This is a middle gear in a toy car's gearbox, 200,000 a year. It rides loose on the wheel's own 2 mm axle, which turns the same way at a quarter of its speed. Heights are from its lower face.

- Driven by a 9-tooth pinion, module 0.5, 20°, shift +0.4, with teeth from height −1.6 to 4.0. This gear turns at a quarter of the pinion's speed.
- Drives a 30-tooth gear, shift −0.2, at heights 4.1 to 6.1, at half speed. Both partners share one axis, 11.25 away.
- Below: a fixed boss, 4.4 across. Above: the output gear at height 6.5.
- A shove on the wheel comes down through this gear with 10 N.
- Torque at most 0.018 N m; 400 rpm; greased.
- The case wall is 9.8 from the axis.

Quarter speed from 9 teeth means 36, and half speed into 30 means a pinion of 15. Both fit the 11.25 mm centres at module 0.5. They are one acetal moulding, since a separate pinion would need a joint that carries torque.

The large gear is 2 thick and has a shift of −0.4 to suit its driver. It measures 18.6 over the tips and clears the case wall by 0.5. The pinion has a shift of +0.2. At the worst torque its tooth carries 0.018 / 0.00375 = 4.8 N. Over 2 mm of width, at a form factor of 0.29, that is 17 MPa, well within acetal.

The part is 6.4 high, which leaves 0.1 below the output gear. A shove closes that gap and runs straight down the hub to the boss: about 1.1 MPa on the ring. The 2.2 mm bore has a 0.5 chamfer on top, because the axle comes in from there.

The part in build123d (millimetres):

```python
"""Second gear."""

import math
from build123d import *

UP = (Align.CENTER, Align.CENTER, Align.MIN)
SIDES = (-1, 1)  # the two flanks of a tooth
PIN_D = 2
MODULE, PRESSURE_ANGLE, BACKLASH = 0.5, 20, 0.1
SECOND_TEETH = 36
PINION_TEETH = 15
CROWN_SHIFT = 0.4
PINION_SHIFT = 0.2
RUN_PLAY, END_PLAY = 0.2, 0.1
GEAR_BORE = PIN_D + RUN_PLAY
GEAR_T = 2
SECOND_Z = -1.1
OUTPUT_Z = 5.4


def polar(radius, angle, about=(0, 0)):
    return (about[0] + radius * math.cos(math.radians(angle)), about[1] + radius * math.sin(math.radians(angle)))


def bore(size, length, lead_in=0.3):
    """A hole up from z = 0 with a lead-in at its foot."""
    with BuildPart(mode=Mode.PRIVATE) as pin:
        Cylinder(size / 2, length, align=UP)
        Cone(size / 2 + lead_in, size / 2, lead_in, align=UP)
    return pin.part


def spur(teeth, shift, addendum=1.0):
    """Involute outline; each flank is an arc through three of its points."""
    alpha, pitch = math.radians(PRESSURE_ANGLE), MODULE * teeth / 2
    base, root, tip = pitch * math.cos(alpha), pitch + MODULE * (shift - 1.25), pitch + MODULE * (shift + addendum)
    thick = MODULE * (math.pi / 2 + 2 * shift * math.tan(alpha)) - BACKLASH / 2
    foot = max(base, root)

    def flank(radius, tooth, side):
        roll = math.acos(min(1, base / radius))
        half = thick / (2 * pitch) + math.tan(alpha) - alpha - math.tan(roll) + roll
        return polar(radius, 360 * tooth / teeth + side * math.degrees(half))

    edges = []
    for k in range(teeth):
        for side in SIDES:
            edges.append(Edge.make_three_point_arc(*[flank(r, k, side) for r in (foot, (2 * foot + tip) / 3, tip)]))
            if root < foot:
                edges.append(Edge.make_line(flank(root, k, side), flank(foot, k, side)))
        edges.append(Edge.make_line(flank(tip, k, -1), flank(tip, k, 1)))
        edges.append(Edge.make_line(flank(root, k, 1), flank(root, k + 1, -1)))
    return Face(Wire(edges))


teeth = SECOND_TEETH
shift = -CROWN_SHIFT
height = OUTPUT_Z - END_PLAY - SECOND_Z

with BuildPart(mode=Mode.PRIVATE) as gear:
    extrude(spur(teeth, shift), GEAR_T, dir=(0, 0, 1))
    extrude(spur(PINION_TEETH, PINION_SHIFT), height, dir=(0, 0, 1))
    add(bore(GEAR_BORE, height), mode=Mode.SUBTRACT)
    chamfer(gear.edges().filter_by(GeomType.CIRCLE).group_by(Axis.Z)[-1].sort_by_distance((0, 0, height))[0], 0.5)  # lead-in for what comes from above

result = gear.part
```
